A 55 kg spraying drone stands on two skids; design one. Datum: the floor under the aircraft's middle, x to the side, y forward.

- The skid's axis runs along x = 304 mm, 27.5 mm above the floor. Foam sleeves for a 20 mm bar cover y = 122 to 328 mm, fore and aft.
- Two sockets, also for 20 mm, hold it under the body. They are pushed onto the bar first, then screwed to the body. Their axes pass through (154, ±161, 418) and run down and outward along (0.297, ±0.559, −0.774).
- Measured down those axes from that point, the bar ends at 14 mm, and M4 bolts cross it horizontally at 46 and 57 mm.

A hard landing puts 405 N upward on each leg, at the middle of its foam. Mud, washing and pesticide are normal. 6,000 a year. Weight counts.

One bent tube makes runner and both legs without a joint. The material is 6061 aluminium, bent in the T4 temper, then aged to T6 and anodised.

The sockets sit at y = ±161 but the foam reaches 328, so the tube runs straight to 330 mm, turns through 124° and comes back inward to the socket. The bend radius is 60 mm, three diameters. All bends lie in one plane, tilted 21°, which keeps the bending simple. Over the bends the skid is 800 mm long.

The wall follows from the outer bolt hole. There the landing gives about 405 N × 137 mm = 55 N·m. With a 2 mm wall the drilled section has 318 mm³, so the stress is 175 MPa against a yield of 240. A 1.5 mm wall would see about 213 MPa, too close for rough ground.

The 4.5 mm cross holes are drilled in a jig after bending, so they match the sockets.

A 4 mm hole in the runner's underside at y = 0, between the foams, drains the tube. Without it, wash water that gets in past the bolts would run down into the runner and stay there; the straight alone holds 0.13 L. The hole points straight down on the aircraft, 21° from the plane of the bends, and is drilled before anodising. It cuts one wall where a bolt's hole cuts two, and the runner bends less there, so the outer bolt hole still sets the wall.

CAD program (FreeCAD, mm):

```python
"""Skid, drawn about the middle of its runner's axis, with the plane of its bends upright.

SKID_PLACE leans it by 21 degrees and sets it under the aircraft, measured from a point 460 mm above the floor datum.
"""

import math
import FreeCAD as App
import Part
from FreeCAD import Vector

ARM_HEIGHT = 460
CLEAR = {3: 3.4, 4: 4.5, 5: 5.5}
FRAME_BOTTOM = -42
DRAIN_D = 4
SKID_D, SKID_WALL, SKID_X, SKID_STRAIGHT, SKID_BEND = 20, 2, 304, 330, 60
LEG_LEAN, LEG_RAKE = 21, 34
FOAM_D = 55
LEG_SEAT = 14
LEG_BOLTS = (46, 57)


def sin(angle):
    return math.sin(math.radians(angle))


def cos(angle):
    return math.cos(math.radians(angle))


SKID_Z = FOAM_D / 2 - ARM_HEIGHT
LEG_RISE = (FRAME_BOTTOM - SKID_Z) / cos(LEG_LEAN)
LEG_LENGTH = (LEG_RISE - SKID_BEND * (1 + sin(LEG_RAKE))) / cos(LEG_RAKE)
LEG_TOP = (SKID_X - LEG_RISE * sin(LEG_LEAN), SKID_STRAIGHT + SKID_BEND * cos(LEG_RAKE) - LEG_LENGTH * sin(LEG_RAKE), FRAME_BOTTOM)
LEG_TURN = math.degrees(math.atan2(sin(LEG_LEAN) * cos(LEG_RAKE), sin(LEG_RAKE)))
LEG_SLANT = math.degrees(math.acos(cos(LEG_LEAN) * cos(LEG_RAKE)))
LEG_PLACE = App.Placement(Vector(*LEG_TOP), App.Rotation(Vector(0, 0, 1), -LEG_TURN))
LEG_AXIS = Vector(0, sin(LEG_SLANT), -cos(LEG_SLANT))
SKID_PLACE = App.Placement(Vector(SKID_X, 0, SKID_Z), App.Rotation(Vector(0, 1, 0), -LEG_LEAN))


def skid_path():
    """Corners and bend middles of the skid's centre line, for its half at +y."""
    def bend(a):
        return Vector(0, SKID_STRAIGHT + SKID_BEND * sin(a), SKID_BEND * (1 - cos(a)))

    turn = 90 + LEG_RAKE
    return bend(0), bend(turn / 2), bend(turn), bend(turn) + Vector(0, -sin(LEG_RAKE), cos(LEG_RAKE)) * (LEG_LENGTH - LEG_SEAT)


def skid_bolt_axes():
    """Middle and direction of each bolt hole through the legs."""
    place = SKID_PLACE.inverse() * LEG_PLACE
    middles = [place.multVec(LEG_AXIS * s) for s in LEG_BOLTS]
    across = place.Rotation.multVec(Vector(1, 0, 0))
    return [(Vector(p.x, k * p.y, p.z), Vector(across.x, k * across.y, across.z)) for p in middles for k in (1, -1)]


half = skid_path()
other = [Vector(0, -p.y, p.z) for p in half]
path = Part.Wire([
    Part.LineSegment(other[3], other[2]).toShape(),
    Part.Arc(other[2], other[1], other[0]).toShape(),
    Part.LineSegment(other[0], half[0]).toShape(),
    Part.Arc(half[0], half[1], half[2]).toShape(),
    Part.LineSegment(half[2], half[3]).toShape(),
])


def sweep(radius):
    """A solid round bar along the skid's centre line."""
    profile = Part.Wire([Part.Circle(other[3], other[2] - other[3], radius).toShape()])
    return path.makePipeShell([profile], True, False)


skid = sweep(SKID_D / 2).cut(sweep(SKID_D / 2 - SKID_WALL))
for middle, across in skid_bolt_axes():
    skid = skid.cut(Part.makeCylinder(CLEAR[4] / 2, 2 * SKID_D, middle - across * SKID_D, across))
# A drain through the runner's lower wall, straight down once the skid leans in its place
down = SKID_PLACE.inverse().Rotation.multVec(Vector(0, 0, -1))
skid = skid.cut(Part.makeCylinder(DRAIN_D / 2, SKID_D, Vector(0, 0, 0), down))

result = skid
Part.show(result)
```
